- Body of a belt-driven joint actuator; one part must serve left and right, hip and knee. Eight a year.
- Datum: joint axis; heights from the lid's outer face; x toward the motor.
- Lid: 2 mm plate.
- Gear ring 85 x 7 mm on height 26, twelve M3 on a 79 mm circle.
- Output bearing 106 mm outside, 8 mm wide, from height 33, on a 0.5 mm shim; retainer on height 42, and on it two end stops for the joint, all held by M3 screws on a 113 mm circle.
- Input bearing carrier: 64 mm, heights 20 to 26; four M3 on a 79 mm circle, midway between the gear ring's.
- Belt guard under the floor: M3 at x = 58, 26.5 mm either side.
- Motor at x = 102, sliding 3 mm in and 1 mm out: 26 mm spigot, four M4 at ±26 mm, mounted on height 26.
- Driver board 60 x 72 mm at x = 177, needing a path for its heat.
- Thigh slide on height 26: M6 at x = 140 and 170, 45 mm either side.
- M16 x 1.5 cable gland at x = 55, 48 mm to one side.
- Motor and encoder leads: two grommets in 13 mm holes at x = 72.5, 41.5 mm either side.
- Cable from a hip actuator on to the knee's: out through a 24 mm port in the end wall at x = 212; its clip takes an M3 screw 30 mm to one side.
- Load: 105 N m.

Bearing, gear ring and input carrier must share one axis, so their seats are cut in a single block of 7075-T6. A 6 mm floor divides the belt and driver room from the gear and motor. The outer wall is 3.5 mm, growing to 7 mm round the output bearing, where the retainer's threads need it. The room's corners have 3.5 mm radii, which a 6 mm cutter can follow to its 18 mm depth.

The motor's spigot and screws pass through slots that give 4 mm of travel, so the motor itself tensions the belt.

Four slide screws take the torque: 105 / (4 × 0.0474) = 554 N each. The floor is too thin for their threads, so rails under them give 14.5 mm.

Over the driver the floor is recessed for a thermal pad, with four lands left for the board's screws. The holes for the gland and for the knee cable's clip are repeated on both sides of the centre line, and that is what lets one part serve all four joints; a plug closes the gland hole that is left over. Both lead holes are used in every actuator.

CAD program (CadQuery, mm):

```python
"""Actuator housing."""

import math
import cadquery as cq

PITCH = {2.5: 0.45, 3: 0.5, 4: 0.7, 5: 0.8, 6: 1, 8: 1.25, 12: 1.75}
CLEARANCE = {2.5: 2.9, 3: 3.4, 4: 4.5, 5: 5.5, 6: 6.6}
LEAD_IN = 0.5
DRUM_R, TAIL_L, TAIL_W, TAIL_CORNER, RIM = 60, 212, 106, 10, 3.5
LID_T = 2
CEILING_Z = 20
BAY_Z = 23.5
DECK_Z = 26
DRUM_Z = 42
LID_SCREWS = [(x, s * y) for x, y in ((-48.5, 28), (0, 56), (120, 49), (TAIL_L - 7, 45)) for s in (1, -1)]
SLIDE_SCREW_X, SLIDE_SCREW_Y = (140, 170), 45
CABLE_HOLE_X, CABLE_HOLE_Y, CABLE_HOLE_D = 72.5, 41.5, 13  # the leads' plugs pass the bare hole
GLAND_X, GLAND_Y, GLAND_LOBE_R, GLAND_THREAD, END_PORT_W = 55, 48, 12, (16, 1.5), 24  # M16 x 1.5 for a cable gland, on either side
PORT_CLIP_Y, PORT_CLIP_DEPTH = 30, 5  # M3 through the end wall for the clip of the cable to the knee, on either side of the port
INPUT_CAP_D = 64
INPUT_CAP_ANGLES = (45, 135, 225, 315)
SPLINE_D = 85
SPLINE_PCD = 79
SPLINE_SCREWS = 12
SPLINE_REGISTER = 3
ROLLER_BEARING, ROLLER_Z = (90, 106, 8), 33
SHIM_T = 0.5
NIP = 0.03
SHIM_Z = ROLLER_Z - SHIM_T + NIP
RETAINER_PCD = 113
RETAINER_LIP_D = 100
RETAINER_ANGLES = (30, 120, 150, 180, 210, 240, 330)
STOP_ANGLE = 72
STOP_SCREW_HALF = 8
MOTOR_X = 102
BELT_GUARD_LUG = (58, 26.5)
MOTOR_SCREW = 26
NOSE_D = 26
TENSION = (-3, 1)
STAGE_X = 177
STAGE_L = 60
STAGE_W = 72
STAGE_Z = 21
BOARD_HOLES = [(x, y) for x in (-13, 13) for y in (-32, 32)]


def polar(r, angle):
    return r * math.cos(math.radians(angle)), r * math.sin(math.radians(angle))


def ring_of(pcd, angles):
    """Points on a bolt circle: so many, evenly spaced, or at the angles given."""
    return [polar(pcd / 2, a) for a in ([360 * k / angles for k in range(angles)] if isinstance(angles, int) else angles)]


def bore(points, d, start, end):
    """Upright cylinders between two levels."""
    return cq.Workplane("XY", origin=(0, 0, start)).pushPoints(points).circle(d / 2).extrude(end - start)


def seat(d, start, end):
    """A fitted bore on the main axis with its lead-in at the start."""
    lead_z = start + math.copysign(LEAD_IN, end - start)
    return (
        cq.Workplane("XZ")
        .polyline([(0, start), (d / 2 + LEAD_IN, start), (d / 2, lead_z), (d / 2, end), (0, end)])
        .close()
        .revolve(360, (0, 0), (0, 1))
    )


def tap_blind(points, d, start, end):
    drill_end = end + math.copysign(3 * PITCH[d], end - start)
    return bore(points, d, start, end).union(bore(points, d - PITCH[d], start, drill_end))


def fillet_corners(sketch, r):
    """Rounds the vertices at which an outline has a kink."""
    edges = sketch.reset().clean().edges().vals()
    ends = [(e.positionAt(t), e.tangentAt(t)) for e in edges for t in (0, 1)]

    def is_kink(v):
        ways = [way for at, way in ends if (at - v.Center()).Length < 1e-4]
        return len(ways) == 2 and abs(ways[0].dot(ways[1])) < 0.9999

    return sketch.reset().vertices().filter(is_kink).fillet(r).reset()


def lay(sketch, start, end):
    """Extrudes a sketch between two levels."""
    return cq.Workplane("XY", origin=(0, 0, start)).placeSketch(sketch).extrude(end - start)


def patch(u0, u1, v0, v1, r=0):
    shape = cq.Sketch().push([((u0 + u1) / 2, (v0 + v1) / 2)]).rect(abs(u1 - u0), abs(v1 - v0)).reset()
    return shape.vertices().fillet(r).reset() if r else shape


MOTOR_SCREWS = [(x, y) for x in (-MOTOR_SCREW, MOTOR_SCREW) for y in (-MOTOR_SCREW, MOTOR_SCREW)]
SLIDE_SCREWS = [(x, s * SLIDE_SCREW_Y) for x in SLIDE_SCREW_X for s in (1, -1)]
STAGE_SCREWS = [(STAGE_X + x, y) for x, y in BOARD_HOLES]
STOP_SCREWS = ring_of(RETAINER_PCD, [s * (STOP_ANGLE + k * STOP_SCREW_HALF) for s in (1, -1) for k in (1, -1)])
CABLE_HOLES = [(CABLE_HOLE_X, s * CABLE_HOLE_Y) for s in (1, -1)]
GLANDS = [(GLAND_X, s * GLAND_Y) for s in (1, -1)]
PORT_CLIP_SCREWS = [(s * PORT_CLIP_Y, (CEILING_Z + BAY_Z) / 2) for s in (-1, 1)]
BELT_GUARD_SCREWS = [(BELT_GUARD_LUG[0], s * BELT_GUARD_LUG[1]) for s in (1, -1)]
INPUT_CAP_SCREWS = ring_of(SPLINE_PCD, INPUT_CAP_ANGLES)


def actuator_plan(inset=0):
    plan = (
        cq.Sketch()
        .circle(DRUM_R - inset)
        .face(patch(0, TAIL_L - inset, inset - TAIL_W / 2, TAIL_W / 2 - inset, TAIL_CORNER - inset))
        .push(GLANDS)
        .circle(GLAND_LOBE_R - inset)
    )
    return fillet_corners(plan, 9 + inset)


# for the belt and the driver
room = actuator_plan(RIM).push(LID_SCREWS).circle(4, mode="s").reset()
for side in (1, -1):  # rails for the slide's screws
    room = room.face(
        patch(SLIDE_SCREW_X[0] - 7, SLIDE_SCREW_X[1] + 7, side * (SLIDE_SCREW_Y - 7), side * TAIL_W, 5), mode="s"
    ).face(
        patch(LID_SCREWS[-1][0] - 4, TAIL_L + 10, side * (abs(LID_SCREWS[-1][1]) - 4), side * TAIL_W, 3), mode="s"
    )
room = fillet_corners(room, 3.5)

# holds the thermal pad between four lands
stage_outline = (STAGE_X - STAGE_L / 2 - 0.5, STAGE_X + STAGE_L / 2 + 0.5, -STAGE_W / 2 - 1, STAGE_W / 2 + 1)
bay = patch(*stage_outline)
for x, y in STAGE_SCREWS:
    bay = bay.face(patch(x - 3.5, x + 3.5, y - math.copysign(3.5, y), 2 * y, 3), mode="s")
bay = fillet_corners(bay, 3.5)

# the motor slides to tension the belt
slot_x = MOTOR_X + sum(TENSION) / 2
travel = TENSION[1] - TENSION[0]
slots = cq.Workplane("XY", origin=(slot_x, 0, CEILING_Z))
nose_slot = slots.slot2D(travel + NOSE_D + 0.1, NOSE_D + 0.1).extrude(DECK_Z - CEILING_Z)
screw_slots = slots.pushPoints(MOTOR_SCREWS).slot2D(travel + CLEARANCE[4], CLEARANCE[4]).extrude(DECK_Z - CEILING_Z)

port_clip_bores = (
    cq.Workplane("YZ", origin=(TAIL_L, 0, 0)).pushPoints(PORT_CLIP_SCREWS).circle(3 / 2).extrude(-PORT_CLIP_DEPTH)
)

housing = (
    lay(actuator_plan(), LID_T, DECK_Z)
    .union(bore([(0, 0)], 2 * DRUM_R, DECK_Z, DRUM_Z))
    .cut(lay(room, LID_T, CEILING_Z))
    .cut(lay(patch(*stage_outline, 3.5), CEILING_Z, STAGE_Z))
    .cut(lay(bay, STAGE_Z, BAY_Z))
    .cut(bore(GLANDS, GLAND_THREAD[0], DECK_Z, CEILING_Z))
    .cut(lay(patch(TAIL_L - RIM - 1, TAIL_L + 1, -END_PORT_W / 2, END_PORT_W / 2), LID_T, CEILING_Z))
    .cut(bore(CABLE_HOLES, CABLE_HOLE_D, DECK_Z, CEILING_Z))
    .cut(seat(ROLLER_BEARING[1], DRUM_Z, SHIM_Z))
    .cut(bore([(0, 0)], RETAINER_LIP_D, ROLLER_Z, DECK_Z + SPLINE_REGISTER))
    .cut(seat(SPLINE_D, DECK_Z + SPLINE_REGISTER, DECK_Z))
    .cut(seat(INPUT_CAP_D, CEILING_Z, DECK_Z))
    .cut(bore(INPUT_CAP_SCREWS + BELT_GUARD_SCREWS, 3, CEILING_Z, DECK_Z))
    .cut(bore(ring_of(SPLINE_PCD, SPLINE_SCREWS), CLEARANCE[3], DECK_Z, CEILING_Z))
    .cut(nose_slot)
    .cut(screw_slots)
    .cut(tap_blind(ring_of(RETAINER_PCD, RETAINER_ANGLES) + STOP_SCREWS, 3, DRUM_Z, DRUM_Z - 8))
    .cut(tap_blind(SLIDE_SCREWS, 6, DECK_Z, DECK_Z - 14.5))
    .cut(tap_blind(LID_SCREWS, 3, LID_T, LID_T + 8))
    .cut(bore(STAGE_SCREWS, 3, STAGE_Z, DECK_Z))
    .cut(port_clip_bores)
)

result = housing
```
